A drone's plastic fuel tank rests on the deck and must be held down at its rear edge, at two places. Datum: the deck's surface, at the vertical face of the tank's fixing lug; x rearward.

- The lug has an M5 thread, pointing rearward, 37 mm above the deck.
- The deck has an M4 nut 22 mm behind the datum.
- Petrol makes the tank swell by 2%, and mouldings vary by 1% either way. The lugs stand 152 mm either side of the tank's middle, and a brace holds the tank 201 mm ahead of the datum. So each lug may shift up to 4.6 mm outward or 1.5 mm inward, and its face up to 6 mm rearward or 2 mm forward.
- Each place must hold 50 N upward.
- The tank comes out for service with hand tools.
- Petrol splashes, rain and vibration. 200 pieces a year.

An angle of sheet joins the vertical lug to the level deck. I cut it by laser from 2 mm 5052, which bends without cracking, and fold it once. It is 24 mm wide, with a foot 34 mm long and an upright 48 mm high.

The 50 N pull tries to lift the foot off its screw. The bending is greatest at the screw, and with the tank's face 2 mm forward it is about 50 N × 23 mm = 1.15 N m. The slot leaves 19.5 mm of width there, so the stress is about 88 MPa, well below the sheet's yield of some 190 MPa.

Two slots are there for the movement, each 12 mm longer than it is wide. The one in the foot runs fore and aft, and the one in the upright runs sideways. Neither lets the tank rise, which is the one direction the tab must block. The slots are cut with the outline, so they cost no extra operation.

The lug needs 4.6 mm outward and its face 6 mm rearward. Slots only 4 mm longer than wide would give about 2 mm either way, and the swelling tank would run against their ends. The 12 mm gives 6 mm either way and still leaves over 3 mm of sheet beyond each slot's ends.

Fully tightened, the screws would clamp the tab, and the swelling tank would bend the upright instead of sliding it. So both are set with medium threadlocker and turned back a quarter turn from tight, which leaves them about 0.2 mm of play. Hand tools still undo them.

The model, in build123d:

```python
"""Tank tab. Holds the tank's rear edge down on the deck; its slots let the polyethylene swell"""

from build123d import *

CUT = Mode.SUBTRACT
CLEAR = {3: 3.4, 4: 4.5, 5: 5.5, 6: 6.6}
PAD_T = 3
TAB_Z = 34
TAB_W = 24
TAB_T = 2
TAB_FOOT = 34
TAB_H = 48
TAB_SCREW_Y = 22
TAB_FLOAT = 12  # 6 either way, for the tank's swelling and moulding tolerance


def folded(points, thickness, width):
    """Sheet along a line of (x, z) corners on its middle, bent to an inner radius of one thickness."""
    with BuildPart() as sheet:
        with BuildSketch(Plane.XZ):
            with BuildLine():
                FilletPolyline(*points, radius=1.5 * thickness)
            trace(line_width=thickness)
        extrude(amount=width / 2, both=True)
    return sheet.part


t = TAB_T
with BuildPart() as tab:
    add(folded([(t / 2, TAB_H), (t / 2, t / 2), (TAB_FOOT, t / 2)], t, TAB_W))
    with BuildSketch():
        with Locations((TAB_SCREW_Y, 0)):
            SlotCenterToCenter(TAB_FLOAT, CLEAR[4])
    extrude(amount=t, mode=CUT)
    with BuildSketch(Plane.YZ):
        with Locations((0, PAD_T + TAB_Z)):
            SlotCenterToCenter(TAB_FLOAT, CLEAR[5])
    extrude(amount=t, mode=CUT)

result = tab.part
```
